A pale line along each side of the robot's black upper housing should make it visible from the side at dusk. Please design that line as a part: two per robot, 600 a year.

It sits on a flat, leaning cheek. Heights are from the ground, lengths from the robot's middle, front negative. At a height of 401 the cheek runs from -141 to 154, and at 406 from -139.5 to 152.3. On one side a type plate reaches up to 391. On the other, a hose grommet reaches down to 415. The same part should fit both sides. The inside of the cheek is crowded with wiring and a pump, and has to stay watertight. No load but rain, disinfectant mist and wiping.

Nothing loads this part, so the question is how to hold it without piercing a watertight cheek. It is a thin flat strip, bonded on with foam tape, and it has no holes.

The free band between type plate and grommet is 24 mm high. A strip 10 mm high, centred at 401, leaves 5 mm below and 9 mm above. Its 286 mm of length, from -137 to 149, stop 4 to 5 mm short of the cheek's edges at mid-height, and 2.5 and 3.3 mm short at the upper corners, so that small errors in placing do not show as an overhang.

I use 1 mm 5052, laser-cut and powder-coated pale. It weighs 286 x 10 x 1 mm³ x 2.7 g/cm³ = 8 g, next to nothing for the tape. Metal keeps its edge straight under wiping, and the coating stands the weather longer than a printed film. Corners have a 2 mm radius so that a cloth does not catch and lift them. The outline is symmetrical and fits either side.

The part in CadQuery (millimetres):

```python
"""Cheek trim. x runs along the cheek, y up it and z outward.
The origin is the middle of the taped face: 401 above the ground and 6 behind the robot's middle."""

import cadquery as cq

SKIN = 1
TRIM = (286, 10)

result = cq.Workplane("XY").rect(*TRIM).extrude(SKIN).edges("|Z").fillet(2)
```
